A twist-locked electrical pin needs a push from behind that keeps its lugs in their seats. The part stands in a blind metal socket: from the floor, the bore is 2.8 mm for 2.4 mm, then 4.1 mm. The pin's flat end stops 8.1 mm from the floor when locked, and has to be pressed to 7.5 mm while it turns. Locked, the push must beat 16 N of friction with some margin; during the turn it should stay below 40 N, as a gloved hand supplies it. It sits outdoors at -40 to +85 °C for decades, stays compressed nearly all that time, and is needed 300,000 times a year at very low cost.

The stroke between turning and locked is only 0.6 mm, so a plain rubber column can do a spring's work. I use silicone, which stays elastic over the whole temperature range, as extruded cord of 80 Shore A cut to length.

Cord of 3 mm is a tight fit in the 2.8 mm hole, so it stays put without glue. Cut to 9.8 mm, it stands about 10 mm high once pressed in, with some 7.5 mm free.

The pin then squeezes it by 1.9 mm when locked and 2.5 mm when turning. With a shear modulus of 3 MPa on 7.07 mm², that gives about 22 N and 33 N. At full squeeze the column swells to about 3.7 mm, which the 4.1 mm bore allows. The margin over friction is 6 N, so its loss of force with age has to be tested.

CAD program (build123d, mm):

```python
"""Lock buffer."""

from build123d import *

BUFFER_D = 3
BUFFER_L = 9.8

with BuildPart() as buffer:
    with BuildSketch():
        Circle(BUFFER_D / 2)
    extrude(amount=BUFFER_L)

result = buffer.part
```
